A robot drives two parallel belts from one motor, and this shaft carries the pulley at the receiving end. From the pulley's middle: the aluminium pulley is 31 mm wide with a 17 mm bore and a 5 mm keyway; two bearings, 15 mm bore and 7 mm wide, have their outer faces at ±26.5 mm. On one side an aluminium clamp coupling with a 15 mm keyed bore, 30 mm deep, starts at 34 mm on one axis of the robot and at 42 mm on another, and the same shaft should serve both. On the other side a cover leaves room up to 30 mm. Peak torque is 22 Nm and reverses with every move. Two are used in each robot, 200 a year.

Reversing torque and pressed bearings call for a strong shaft with accurate seats: 42CrMo4, turned, keyed and ground.

The middle is 17 mm thick as far as ±19.5 mm, so it forms a shoulder for each bearing; a circlip outside holds the other face. The seats are 15.01 mm for a light press. The ends are 14.98 mm, so bearings and coupling slide over them.

The long end stops at 62 mm. That puts 28 mm into the nearer coupling and 20 mm into the farther one, so one length serves both. The short end stops at 29.5 mm, just past its circlip.

The circlip groove is the thinnest place, 14.3 mm: 16 × 22,000 / (π × 14.3³) = 38 MPa in torsion, low for this steel. The coupling's key is 16 mm long. Alone it would press the aluminium hub with about 133 MPa: 2,930 N on 11 × 2 mm. That is about half the yield of 6061-T6, and the hub's clamp takes part of the torque by friction. The key under the aluminium pulley is 28 mm and presses with about 56 MPa: 2,590 N on 23 × 2 mm.

CAD program (CadQuery, mm):

```python
"""Stub shaft."""

import cadquery as cq

SHAFT, SHAFT_SEAT, SHAFT_MIDDLE, SHAFT_PLAY = 15, 15.01, 17, 0.02  # bearing seats within k6 beside the thicker middle; the hubs slide on
KEY = 5
KEY_SHORT = 16
KEY_LONG = 28
KEY_DEPTH = 3
IDLER_END, LINK_END = 29.5, 62  # shaft ends from the belt's middle
BEARING_W = 7
BEARING_OUT = 26.5
CLIP_GROOVE = 1.1
CLIP_ROOT = 14.3
LEAD_IN = 0.5
BOTH = (1, -1)

# Middle, length and shaft diameter of each keyway: in the end that leaves the housing, and under the pulley too.
KEYWAYS = [(0, KEY_LONG, SHAFT_MIDDLE), (LINK_END - 2 - KEY_SHORT / 2, KEY_SHORT, SHAFT)]

SHOULDER = BEARING_OUT - BEARING_W

body = (
    cq.Workplane("XY", origin=(0, 0, -IDLER_END))
    .circle((SHAFT - SHAFT_PLAY) / 2)
    .extrude(IDLER_END + LINK_END)
    .edges("%CIRCLE")
    .chamfer(LEAD_IN)
)

for side in BOTH:
    groove = (
        cq.Workplane("XY", origin=(0, 0, side * BEARING_OUT))
        .circle(SHAFT / 2)
        .circle(CLIP_ROOT / 2)
        .extrude(side * CLIP_GROOVE)
    )
    body = body.cut(groove)

body = body.union(cq.Workplane("XY").circle(SHAFT_SEAT / 2).extrude(BEARING_OUT, both=True))
body = body.union(cq.Workplane("XY").circle((SHAFT_MIDDLE - SHAFT_PLAY) / 2).extrude(SHOULDER, both=True))

for z, length, d in KEYWAYS:
    keyway = (
        cq.Workplane("XZ", origin=(0, d / 2 - KEY_DEPTH, z))
        .slot2D(length, KEY, 90)
        .extrude(-KEY)
    )
    body = body.cut(keyway)

result = body
```
